A friction clutch in a microscope's focus drive keeps the stage from sinking. This part sets its pressure. Positions are distances from the arm's mid-plane, along the focus shaft.

- Arm's side face at 22 mm. On it lies a wave washer, 15.2 x 22 mm, which gives 60 N when pressed to 0.5 mm.
- A fixed sleeve carries an M14 x 0.75 thread from 23.3 to 30.2 mm; the part pulls on it.
- A coarse knob, 49 mm across, turns close by. Its rim is at 25.5 mm. Inside it is hollow, 44 mm across, as far as its hub at 30.25 mm.
- The pressure must be adjustable with the knob in place, through the gap between arm and knob.
- The edge is visible, and is wiped with 70% ethanol. 5 to 40 °C.
- 4,000 a year.

Only 3.5 mm lies between the arm and the knob, and the washer takes 0.5 mm of it. The collar is therefore a thin disc that can be reached from outside, with a hub that uses the hollow of the knob.

The disc is 44 mm across and 2.5 mm thick. It leaves 0.5 mm to the turning rim and stays 2.5 mm inside the knob's outline. Four radial holes, 1.5 mm wide and 4 mm deep, take a pin key. A quarter turn moves the collar 0.75 / 4 = 0.19 mm.

The disc alone would catch only 1.7 mm of the sleeve's thread. The hub, 24 mm across, runs 4 mm further and brings this to 5.7 mm, still 1.25 mm short of the knob's hub.

Nothing that turns touches the collar, so it has no lock of its own. With 60 N to carry, aluminium is ample. It is turned from 6061 bar and anodised black, since its edge shows.

The model, in FreeCAD:

```python
"""Tension collar. z = 0 is the face on the wave washer, 22.5 mm from the arm's mid-plane; +z points away from the arm."""

import FreeCAD as App
import Part
from FreeCAD import Vector

COLLAR_THREAD = (14, 0.75)
COLLAR = [(44, 0, 2.5), (24, 2.5, 6.5)]  # diameter, from z, to z


def drilled(at, along, d, depth):
    """A drill with a pointed tip, started 0.5 outside the surface."""
    shank = Part.makeCylinder(d / 2, depth + 0.5, at - along * 0.5, along)
    tip = Part.makeCone(d / 2, 0, 0.3 * d, at + along * depth, along)
    return shank.fuse(tip)


flange, neck = [Part.makeCylinder(d / 2, z1 - z0, Vector(0, 0, z0)) for d, z0, z1 in COLLAR]
bore = Part.makeCylinder(COLLAR_THREAD[0] / 2, COLLAR[-1][2] + 2, Vector(0, 0, -1))
collar = flange.fuse(neck).cut(bore).removeSplitter()

# for the tension key
key_hole = drilled(Vector(22, 0, 1.25), Vector(-1, 0, 0), 1.5, 4)
for a in range(0, 360, 90):
    collar = collar.cut(key_hole.rotated(Vector(0, 0, 0), Vector(0, 0, 1), a))

result = collar.removeSplitter()
Part.show(result)
```
